Four electronic units of a mobile robot need a common platform above one of its drive motors.

Datum: centre of the robot's box, x toward the end wall, y across.
- Supports: four rubber mounts with M5 threads at x = 92 and 309, y = ±80.
- Computer, 120 × 140 mm, 1.1 kg, at (182, -45), four M4 screws at ±66, ±58 from its centre.
- Controller, 0.22 kg, at (181, 92), M4 screws 71 mm either side along x.
- Switch, 0.14 kg, at (281, -40), and inertial unit, 0.05 kg, at (280, 76), M4 screws 36 and 26 mm either side along y.
- All units are screwed on from above; nobody can reach underneath.
- A battery strap, 30 mm wide, has a screw at (92, 0) that is driven from above.
- Leads rise near (285, 23).
- End wall at x = 321, side walls at y = ±157, corners cut 55 × 55 mm.
- The battery ends at x = 76. Wiring ducts glued to both side walls, just above the tray's level, reach in to y = ±132.5 and run as far as x = 95; the tray has to lift out between them.
- Dry; 200 a year.

Everything mounts on one plane, so a flat laser-cut plate does the job with no bends. I use 3 mm 5052. The units weigh about 1.5 kg, and over the 217 mm between mounts the plate sags 15 × 217³ / (48 × 69,000 × 590) = 0.1 mm.

Ten pressed-in M4 nuts take the units' screws, because no spanner gets underneath. The four mounts have plain 5.5 mm holes.

The outline follows the obstacles. It is 264 mm wide and ends 2 mm from the end wall, with 36 mm cut off the outer corners to clear the box's own. A notch 40 mm wide and 26 mm deep at the battery end leaves the strap's screw open from above. A 50 × 30 mm window with rounded corners lets the leads up between the switch and the inertial unit.

CAD program (FreeCAD, mm):

```python
"""Front tray. Carries the electrics over a motor; its top is at z = 0."""

import FreeCAD as App
import Part
from FreeCAD import Vector

BOX_L = 646
SHEET_T = 2
RAIL = 20
RAIL_U = 80
TRAY_T, TRAY_U, TRAY_W = 3, (82, 319), 264
DEVICES = {
    "Computer": ((182, -45, 0), (120, 140)),
    "Motion controller": ((181, 92, 0), (130, 56)),
    "Ethernet switch": ((281, -40, 90), (60, 42)),
    "Inertial unit": ((280, 76, 90), (40, 40)),
}
TRAY_WINDOW = ((281, 23), (50, 30))
CLEAR = {3: 3.4, 4: 4.5, 5: 5.5, 6: 6.6, 8: 9}
CLINCH = {3: (4.2, 6.3, 1.5), 4: (5.4, 7.9, 2), 5: (6.4, 8.7, 2), 6: (8.7, 11, 4)}  # shank, body, height
SIGNS = (-1, 1)


def level(points, z):
    return [Vector(x, y, z) for x, y in points]


def corners(x, y):
    return [(a * x, b * y) for a in SIGNS for b in SIGNS]


MOUNT_HOLES = [(u, s * 80) for u in (RAIL_U + RAIL / 2 + 2, BOX_L / 2 - SHEET_T - RAIL / 2 - 2) for s in SIGNS]


def device_holes(name):
    (u, y, turn), (length, width) = DEVICES[name]
    at = App.Placement(Vector(u, y, 0), App.Rotation(Vector(0, 0, 1), turn))
    points = corners(length / 2 + 6, width / 2 - 12) if width > 100 else [(s * (length / 2 + 6), 0) for s in SIGNS]
    return [at.multVec(p) for p in level(points, 3)]


def both_sides(half):
    """An outline from its half at +y."""
    return [*half, *((x, -y) for x, y in half[::-1] if y)]


def round_corners(solid, r):
    """Fillets the upright edges."""
    return solid.makeFillet(r, [e for e in solid.Edges if e.BoundBox.ZLength > TRAY_T / 2])


def drill(places, d, depth):
    """Holes along -z."""
    return [Part.makeCylinder(d / 2, depth, place, Vector(0, 0, -1)) for place in places]


def clear(places, m, depth):
    """Clearance holes for screws of size m."""
    return drill(places, CLEAR[m], depth)


def clinch(places, m, depth):
    """Holes for self-clinching nuts of size m."""
    return drill(places, CLINCH[m][0], depth)


(near, far), y = TRAY_U, TRAY_W / 2
points = level(both_sides([(far, y - 36), (far - 36, y), (near, y), (near, 20), (near + 26, 20)]), -TRAY_T)
outline = Part.makePolygon([*points, points[0]])
tray = round_corners(Part.Face(outline).extrude(Vector(0, 0, TRAY_T)), 4)

(u, v), (length, width) = TRAY_WINDOW
window = Part.makeBox(length, width, TRAY_T, Vector(u - length / 2, v - width / 2, -TRAY_T))
cuts = [round_corners(window, 8)]
cuts += clear(level(MOUNT_HOLES, 0), 5, TRAY_T)
for name in DEVICES:
    cuts += clinch(device_holes(name), 4, 10)

result = tray.cut(cuts).removeSplitter()
Part.show(result)
```
